Warm air leaves a resistance box through a round-ended slot, 248 × 36 mm, in its wooden front wall, and this part guards the slot from inside. From the slot's centre, the wall has 1.6 mm pilots for 2.2 mm screws at x = 0 and ±83 mm, y = ±26 mm, and at x = ±132 mm, y = 0; the inner face offers 331 × 108 mm of room, and coil bobbins start 6 mm behind it. Nothing thicker than 5 mm may pass, at least a third of the slot must stay open to air, a 50 N push from outside must not bring the guard against the bobbins, and the shop needs 100 a year, for rooms at up to 75 % humidity.

Stiffness in little depth points to steel: 1 mm DC01 sheet, painted. It is punched on a turret press, which needs no special die at this volume.

The holes are 4 mm squares set on their corners, so no rod over 4 mm passes. Two interleaved grids on a 9 mm pitch give 248 holes and an open share of 2 × 16/81 = 40 %. The webs are 2.4 mm wide, well over the sheet's thickness, so they punch cleanly.

The worst push comes midway between screws 83 mm apart. Taking a 62 mm wide strip at 40 % of solid stiffness, it bends 50 × 83³/(48 × 210,000 × 5.2 × 0.4) = 1.4 mm, and 5 mm is free.

The sheet is 274 × 62 mm, which leaves 5 mm beyond the screw centres. Its screw holes are 2.5 mm.

CAD program (CadQuery, mm):

```python
"""Screen."""

import math

import cadquery as cq

VENT_L = 248
VENT_H = 36
MESH_HOLE, MESH_PITCH, MESH_COLUMNS, MESH_ROWS = 4, 9, 28, 5
SCREEN_L, SCREEN_H, SCREEN_T = 274, 62, 1
TACK_HOLE = 2.5
TACK_MARGIN = 8
DIAL_PITCH = 83
TACKS = [(i * DIAL_PITCH, side * (VENT_H / 2 + TACK_MARGIN)) for side in (-1, 1) for i in (-1, 0, 1)]
TACKS += [(side * (VENT_L / 2 + TACK_MARGIN), 0) for side in (-1, 1)]

result = (
    cq.Workplane("XY")
    .rect(SCREEN_L, SCREEN_H)
    .rarray(MESH_PITCH, MESH_PITCH, MESH_COLUMNS, MESH_ROWS)
    .polygon(4, MESH_HOLE * math.sqrt(2))
    .rarray(MESH_PITCH, MESH_PITCH, MESH_COLUMNS - 1, MESH_ROWS - 1)
    .polygon(4, MESH_HOLE * math.sqrt(2))
    .pushPoints(TACKS)
    .circle(TACK_HOLE / 2)
    .extrude(SCREEN_T)
)
```
